Three spacers stand between the magnet and the counterplate of a motor's holding brake, each clamped by an M6 screw through its middle. The space that they keep open holds a 6 mm friction disc (± 0.04) and a 5.8 mm armature (± 0.02), and must leave an air gap of 0.2 mm, within 0.1. The armature slides on the spacers in holes of 10.2 mm, and leans on them with its share of the brake's torque, 17 N m on a 118 mm circle. That makes 12,000 a year.

Length is the one size that matters: 6 + 5.8 + 0.2 = 12 mm. Disc and armature already use 0.06 mm of the allowed error, so the sleeve gets ± 0.03 and the gap stays within 0.09.

That is easy work on a lathe. The sleeve is turned from 11SMnPb30 bar, parted off and faced to length, with no grinding.

The outside is 10 mm h8, which gives the armature 0.2 mm of play to slide. The side load is small: 17 / 0.059 / 3 = 96 N on each sleeve. A 6.4 mm bore clears the M6 screw and leaves a 1.8 mm wall. All edges are broken by 0.3 mm, so that no burr can hold the faces apart and spoil the gap.

The model, in CadQuery:

```python
"""Brake sleeve."""

import cadquery as cq

FRONT_L = 34
HOUSING_L = 140
REAR_L = 17
HOUSING_Z = FRONT_L
REAR_Z = HOUSING_Z + HOUSING_L
DECK_Z = REAR_Z + REAR_L
WEB_T = 7
BRAKE_L = 22
BRAKE_SEAT_Z = DECK_Z - WEB_T
BRAKE_Z = BRAKE_SEAT_Z - BRAKE_L
AIR_GAP = 0.2
ARMATURE_T = 5.8
DISC_T = 6
ARMATURE_Z = BRAKE_Z - AIR_GAP - ARMATURE_T
DISC_Z = ARMATURE_Z - DISC_T
SLEEVE_D = 10
SLEEVE_BORE = 6.4

SLEEVE_L = BRAKE_Z - DISC_Z

sleeve = (
    cq.Workplane("XY")
    .circle(SLEEVE_D / 2)
    .circle(SLEEVE_BORE / 2)
    .extrude(SLEEVE_L)
    .edges("%CIRCLE")
    .chamfer(0.3)
)

result = sleeve
```
